On the back of a robot's base, this hatch closes an 88 × 40 mm opening in a 3 mm connector plate and carries the backup-battery board inside, so that the cells can be changed from outside; the place is dusty and splashed. From the opening's centre, two M4 threads lie at x ±65 in the casting behind the plate, a connector's flange begins 31 mm below, screw heads begin 29 mm above, and the base's back is about 167 mm wide there. The board is 84 × 38 mm, stands on M3 spacers 8 mm long at x ±38, y ±15, and must pass out through the opening; 400 hatches a year.

The hatch has to locate, seal and carry the board in one piece, so I cut a 144 × 56 mm blank from 6 mm 5052 and mill the inside face. A spigot 1.5 mm high enters the opening with 0.15 mm of play a side and a 0.5 mm lead-in. Round it runs a rebate 6 mm wide and 1.4 deep for 2 mm foam, which is squeezed 30% when metal meets metal; the screws can't crush it further.

The spacers stand in 7 mm seats that leave a 2 mm floor. With a 1 mm sealing washer, an M3 × 6 screw from outside then has 3 mm of thread in the spacer. The two M4 holes lie outside the foam, so they need no seal. At 56 mm high the hatch clears the connector's flange by 3 mm and the screw heads above by about 1 mm.

The model, in CadQuery:

```python
"""Battery hatch."""

import cadquery as cq


def both_sides(*points):
    return [(side * x, y) for x, y in points for side in (1, -1)]


CLEARANCE = {3: 3.4, 4: 4.5, 5: 5.5, 6: 6.6, 8: 9}
LEAD_IN = 0.5
GASKET_W = 6
GASKET_SEAT = 1.4
REAR_W = 144
HATCH_H = 56
HATCH_T = 4.5
HATCH_OPENING = (88, 40)
HATCH_SPIGOT, HATCH_PLAY = 1.5, 0.15  # centres it in the opening; play a side
HATCH_SCREWS = both_sides((65, 0))
HATCH_SPOT_D, HATCH_FLOOR = 7, 2  # seats of the board's standoffs
BATTERY_BOARD_HOLES = both_sides((38, 15), (38, -15))


def hatch_plan(wider=0):
    width, height = (side + 2 * wider for side in HATCH_OPENING)
    return cq.Sketch().rect(width, height).vertices().fillet(3 + wider)


# rebate for the gasket, round the spigot
rebate = (
    cq.Workplane("XY", origin=(0, 0, HATCH_T))
    .placeSketch(hatch_plan(GASKET_W))
    .extrude(-GASKET_SEAT)
)

spigot = (
    cq.Workplane("XY")
    .placeSketch(hatch_plan(-HATCH_PLAY))
    .extrude(HATCH_T + HATCH_SPIGOT)
    .faces(">Z")
    .chamfer(LEAD_IN)
)

hatch = (  # its outer face lies on z = 0
    cq.Workplane("XY")
    .rect(REAR_W, HATCH_H)
    .extrude(HATCH_T)
    .edges("|Z")
    .fillet(6)
    .cut(rebate)
    .union(spigot)
    .faces(">Z")
    .workplane(origin=(0, 0, 0))
    .pushPoints(BATTERY_BOARD_HOLES)
    .cboreHole(CLEARANCE[3], HATCH_SPOT_D, HATCH_T + HATCH_SPIGOT - HATCH_FLOOR)
    .pushPoints(HATCH_SCREWS)
    .hole(CLEARANCE[4])
)

result = hatch
```
